A toy robot's closed right hand glows from a single lamp inside. The wrist is a wall 1.8 mm thick with an opening of 18.2 x 12.6 mm, corners 4.7 mm, and two forearm shells close round it from front and rear. Taking the wall's outer face as zero, the forearm leaves a room of 19.6 x 18 mm, rounded, from 1.8 mm up to 4.2 mm, where a screw's boss crosses it; the wires pass beside the boss. The lamp is 3 mm across with a 3.8 mm flange and comes with two wires from the forearm. The hand mustn't turn in the wrist or come off when pulled with 90 N along the forearm or with 67 N sideways at its tips, and it should hang no more than 25 mm below the wrist. It holds nothing. The yearly need is 100,000 right hands.

The whole hand has to glow and still survive a 90 N pull, so it is blue-tinted polycarbonate, tough and clear. Its neck, 18 x 12.4 mm, fits the opening with 0.1 mm a side, and the oblong shape stops it from turning. Above the wall a flange of 18.6 x 15 mm, 1.5 mm thick, overlaps by 1.2 mm at front and rear. The pull shears it over about 26 mm², at 3.5 MPa.

The mould parts across the hand between its front and rear, which lets the fingers draw. A thumb that is round all over wouldn't: it is widest 6.4 mm in front of the parting, while near its tip the groove between the first two fingers lies only about 4.7 mm in front of it, and the steel in the 1.7 mm between would be trapped under the thumb's round side. So the thumb is round only in front. Its widest line lies level with the parting, and from there its sides run straight back into the fingers, with 0.65° of draft. One side core enters through the wrist. It hollows the palm, leaves the neck's wall about 1.2 mm thick, and sends pockets into the four fingers, which would otherwise be thick lumps that sink and cool slowly. The two outer fingers still keep about 5 mm of solid in front of and behind their pockets, and about 6.8 mm under the thumb; these places set the cooling time and may still sink. The same core forms a 3.1 mm seat for the lamp, 5.5 mm below the wrist, pointing at the finger tips. The longest finger ends 21.4 mm below the wrist.

CAD program (CadQuery, mm):

```python
"""Right fist."""

import math
import cadquery as cq

WALL = 1.8  # of the wrist
THIN = 1.5  # the neck's flange
DRAFT = 0.8  # of palm and fingers at the mould's parting, degrees
RIB_DRAFT = 0.65  # of ribs, bosses and cores, degrees
PLAY = 0.1  # a side, wherever mouldings slide or turn

PALM = [(-10, 9.8, 6, 3), (-5, 11.2, 8.4, 3), (-0.2, 11.2, 8.8, 2.8)]  # rows: height, half width, depth, n
FINGERS = [(-8.1, -18.4), (-2.7, -21.4), (2.7, -21.4), (7.5, -16.2)]  # x and tip of each, from the index finger outward
FINGER = [(0, 1.2, 2.2, 2), (1, 2.3, 4.6, 2.4), (3.5, 3, 6.9, 3), (7, 3, 7.7, 3), (9.2, 2.9, 7, 3), (11.4, 3, 7.6, 3)]  # from the tip: half width, depth, n
THUMB, THUMB_D, THUMB_BACK = [(-7.4, 6.4, -4.5), (-3, 6.4, -13)], 5.6, 3  # its axis, level with the parting; its width; how far its sides run straight back
CUFF_HOLE, CUFF_FLANGE, CUFF_R = (18, 12.4), (18.6, 15), 4.6  # the fist's neck and its flange
LED_D = 3
LED_SEAT = 3.1
FIST_LAMP_Z = -5.5


def tan(degrees):
    return math.tan(math.radians(degrees))


def polar(radius, degrees):
    return radius * math.cos(math.radians(degrees)), radius * math.sin(math.radians(degrees))


def inward(rows):
    """For each row, the move (across, along) that takes its edge 1 into the body."""
    sides = [cq.Vector(b[0] - a[0], a[1] - b[1]).normalized() for a, b in zip(rows, rows[1:])]
    normals = [cq.Vector(0, -1), *sides, cq.Vector(0, 1)]
    return [(a + b) * (-1 / (1 + a.dot(b))) for a, b in zip(normals, normals[1:])]


def filled(rows):
    """More rows, on curves that pass through the given ones and never overshoot them."""
    pairs = list(zip(rows, rows[1:]))
    steps = [math.hypot(b[0] - a[0], max(abs(b[1] - a[1]), abs(b[2] - a[2]))) for a, b in pairs]
    rates = [[(v - u) / h for u, v in zip(a, b)] for (a, b), h in zip(pairs, steps)]
    slopes = [rates[0]]
    for a, b in zip(rates, rates[1:]):
        slopes.append([2 * p * q / (p + q) if p * q > 0 else 0 for p, q in zip(a, b)])
    slopes.append(rates[-1])

    def between(k, t):
        return tuple(
            (1 + 2 * t) * (1 - t) ** 2 * a + t * t * (3 - 2 * t) * b + t * (1 - t) * steps[k] * ((1 - t) * p - t * q)
            for a, b, p, q in zip(rows[k], rows[k + 1], slopes[k], slopes[k + 1])
        )

    return [*(between(k, t / 3) for k in range(len(steps)) for t in range(3)), rows[-1]]


def arch(n, count=16):
    """Evenly spaced points (across, height) of half a unit superellipse, and their spacing."""
    fine = [(math.copysign(abs(c) ** (2 / n), c), abs(s) ** (2 / n)) for c, s in (polar(1, k / 2) for k in range(361))]
    run = [0]
    for a, b in zip(fine, fine[1:]):
        run.append(run[-1] + math.dist(a, b))
    step, points = run[-1] / count, []
    for k in range(1, count):
        i = next(i for i, s in enumerate(run) if s > k * step)
        t = (k * step - run[i - 1]) / (run[i] - run[i - 1])
        points.append(tuple(a + (b - a) * t for a, b in zip(fine[i - 1], fine[i])))
    return [(1, 0), *points, (-1, 0)], step


def section(row, move):
    """The rear half of a row's outline. Its ends lean into the body by the draft."""
    s, half_width, depth, n = row
    points, step = arch(n)
    lean = depth * tan(DRAFT)

    def point(c, r):
        return cq.Vector(c * (half_width + move.x * lean * r), -depth * r, s + move.y * lean * r)

    ways = [(point(c, 1) - point(c, 0)) * (c * step) for c in (1, -1)]
    return cq.Edge.makeSpline(
        [point(c, r) for c, r in points], tangents=ways, parameters=list(range(len(points))), scale=False
    )


def half(rows):
    """The solid half of a form behind its parting."""
    rows = filled(rows)
    curves = [section(row, move) for row, move in zip(rows, inward(rows))]
    ends = [curves[0], curves[-1]]
    chords = [cq.Edge.makeLine(curve.startPoint(), curve.endPoint()) for curve in ends]
    loft = cq.Solid.makeLoft([cq.Wire.assembleEdges([curve]) for curve in curves])
    skin = next(face for face in loft.Faces() if face.geomType() == "BSPLINE")
    rims = [edge for edge in skin.Edges() if edge.Center().y > -0.01]
    outlines = [
        *([curve, chord] for curve, chord in zip(ends, chords)),
        [rims[0], chords[0], rims[1], chords[1]],
    ]
    faces = [skin, *(cq.Face.makeFromWires(cq.Wire.assembleEdges(edges)) for edges in outlines)]
    return cq.Workplane(obj=cq.Solid.makeSolid(cq.Shell.makeShell(faces)))


def rounded(w, h, r):
    return cq.Sketch().rect(w, h).vertices().fillet(r)


def lamp_seat(z, depth):
    """It centres an LED at its mouth, where a drop of glue holds it, and has draft beyond."""
    r = LED_SEAT / 2
    return (
        cq.Workplane("XZ", origin=(0, 0, z))
        .polyline([(0, 0), (r + 0.2, 0), (r, -0.3), (r, -2.6), (r - 0.15, -depth), (0, -depth)])
        .close()
        .revolve(360, (0, 0), (0, 1))
    )


def finger(tip):
    return [*((tip + s, w, depth, n) for s, w, depth, n in FINGER), (-2, 2.2, 5.6, 3)]


def thumb():
    """It is round in front of its widest line; behind it the sides run back into the fingers with draft, so that it leaves the mould."""
    root, tip = (cq.Vector(*p) for p in THUMB)
    length, r = (tip - root).Length, THUMB_D / 2
    at = cq.Plane(origin=(root + tip) * 0.5, xDir=tip - root, normal=(0, 1, 0))
    x, d = length / 2, r * math.sqrt(0.5)
    front = (
        cq.Workplane(at)
        .moveTo(-x - r, 0)
        .threePointArc((-x - d, d), (-x, r))
        .lineTo(x, r)
        .threePointArc((x + d, d), (x + r, 0))
        .close()
        .revolve(180, (0, 0), (1, 0))
    )
    width = THUMB_D + 2 * THUMB_BACK * tan(RIB_DRAFT)
    back = (
        cq.Workplane(at)
        .slot2D(length + THUMB_D, THUMB_D)
        .workplane(offset=-THUMB_BACK)
        .slot2D(length + width, width)
        .loft(ruled=True)
    )
    return front.union(back)


FIST_TOP = WALL + 3 * PLAY + THIN


def fist_hollow():
    """What the side core leaves: the palm, a pocket in each outer finger, two in each middle one, and the lamp's seat."""
    bore = (CUFF_HOLE[0] - 2.4, CUFF_HOLE[1] - 2.4)
    hollow = (
        cq.Workplane("XY", origin=(0, 0, FIST_LAMP_Z))
        .placeSketch(rounded(bore[0] - 0.2, bore[1] - 0.2, CUFF_R - 1.4))
        .extrude(FIST_TOP + 1 - FIST_LAMP_Z, taper=-RIB_DRAFT)
        .union(lamp_seat(FIST_LAMP_Z, 8))
    )
    for x, tip in FINGERS:
        if abs(x) > LED_D:
            length = FIST_LAMP_Z - tip - 4
            grow = length * tan(RIB_DRAFT)
            hollow = hollow.union(
                cq.Workplane(cq.Plane((0.8 * x, 0, FIST_LAMP_Z), (1, 0, 0), (0, 0, -1)))
                .placeSketch(rounded(1.8 + 2 * grow, 4.6 + 2 * grow, 0.8 + grow))
                .extrude(length, taper=RIB_DRAFT)
            )
        else:
            length = FIST_LAMP_Z - tip - 4.5
            for y in (-3.1, 3.1):
                pocket = cq.Solid.makeCone(
                    1.3, 1.3 + length * tan(RIB_DRAFT), length, cq.Vector(x, y, tip + 4.5), cq.Vector(0, 0, 1)
                )
                hollow = hollow.union(cq.Workplane(obj=pocket))
    return hollow


def make_right_fist():
    """Its origin is the middle of the wrist."""
    fist = half(PALM)
    for x, tip in FINGERS:
        fist = fist.union(half(finger(tip)).translate((x, 0, 0)))
    fist = fist.mirror("XZ", union=True).union(thumb())
    neck = (
        cq.Workplane("XY", origin=(0, 0, -1))
        .rect(*CUFF_HOLE)
        .extrude(FIST_TOP + 1 - THIN)
        .edges("|Z")
        .fillet(CUFF_R)
    )
    flange = (
        cq.Workplane("XY", origin=(0, 0, FIST_TOP - THIN))
        .rect(*CUFF_FLANGE)
        .extrude(THIN)
        .edges("|Z")
        .fillet(CUFF_R + 2)
    )
    return fist.union(neck).union(flange).cut(fist_hollow())


result = make_right_fist()
```
